- Upper half of a clamp that holds a laser isolator on the beam axis.
- Datum: the beam axis, at the middle of the clamp.
- Isolator: round barrel of 34 mm, 0.75 kg, with delicate optics inside. The bare barrel runs from 48 mm ahead of the datum to 62 mm behind it. A heavier body follows, so the centre of mass lies about 80 mm behind the datum.
- Lower half: 60 mm across and 36 mm along the beam, its top face 0.5 mm below the axis, with M4 threads 24 mm to each side and 10 mm fore and aft.
- Room: 38 mm to each side and 60 mm upward, under a cover. Tools come from above.
- Motion: the whole unit moves sideways to the beam. It starts and stops at up to 3 m/s², and at about 40 m/s² in an overtravel stop.
- Clean, closed space. 30 a year.

The barrel must be held firmly without being dented. An overtravel stop asks for 0.75 x 40 = 30 N. This acts about 80 mm behind the datum, so it also twists the barrel with 30 x 0.08 = 2.4 N m. Over a seat 36 mm long that is a pair of forces some 24 mm apart, of 2.4 / 0.024 = 100 N each. The seat takes them sideways and they are still small, so even pressure matters more than force. A half-round seat of 34 mm, 36 mm long, spreads the grip.

The cap's lower face ends 0.5 mm above the axis. Together with the lower half this leaves a 1 mm gap, so the four screws press on the barrel and not metal on metal.

It is milled end on from 6061, which cuts the seat and the outline in one set-up, and then counterbored from the top. The block is 60 x 36 mm and reaches 24 mm above the axis, which leaves a 7 mm roof over the barrel. M4 heads sink 7 mm, and a key reaches all four from above.

The part in FreeCAD (millimetres):

```python
"""Isolator cap."""

import FreeCAD as App
import Part
from FreeCAD import Vector

CLEAR = {3: 3.4, 4: 4.5, 5: 5.5, 6: 6.6, 8: 9}
SPOT = {3: 6, 4: 8, 5: 10, 6: 11, 8: 15}
BARREL_D = 34
SADDLE = (60, 36)
SADDLE_HOLES = (48, 20)
CLAMP_GAP = 1
CLAMP_H = 24
UP = Vector(0, 0, 1)
FRONT = Vector(0, -1, 0)


def grid(dx, dy, x=0, y=0):
    return [(x + i * dx / 2, y + j * dy / 2) for i in (-1, 1) for j in (-1, 1)]


def level(points, z, x=0, y=0):
    return [Vector(x + u, y + v, z) for u, v in points]


def drilled(shape, way, points, d, depth):
    return shape.cut([Part.makeCylinder(d / 2, depth, p, -way) for p in points])


def counterbored(shape, way, points, size, depth, sink):
    shape = drilled(shape, way, points, CLEAR[size], depth)
    return drilled(shape, way, points, SPOT[size], sink)


cap = Part.makeBox(
    SADDLE[0], SADDLE[1], CLAMP_H - CLAMP_GAP / 2,
    Vector(-SADDLE[0] / 2, -SADDLE[1] / 2, CLAMP_GAP / 2),
)
cap = drilled(cap, FRONT, [Vector(0, -SADDLE[1] / 2, 0)], BARREL_D, SADDLE[1])
cap = counterbored(cap, UP, level(grid(*SADDLE_HOLES), CLAMP_H), 4, CLAMP_H, 7)

result = cap.removeSplitter()
Part.show(result)
```
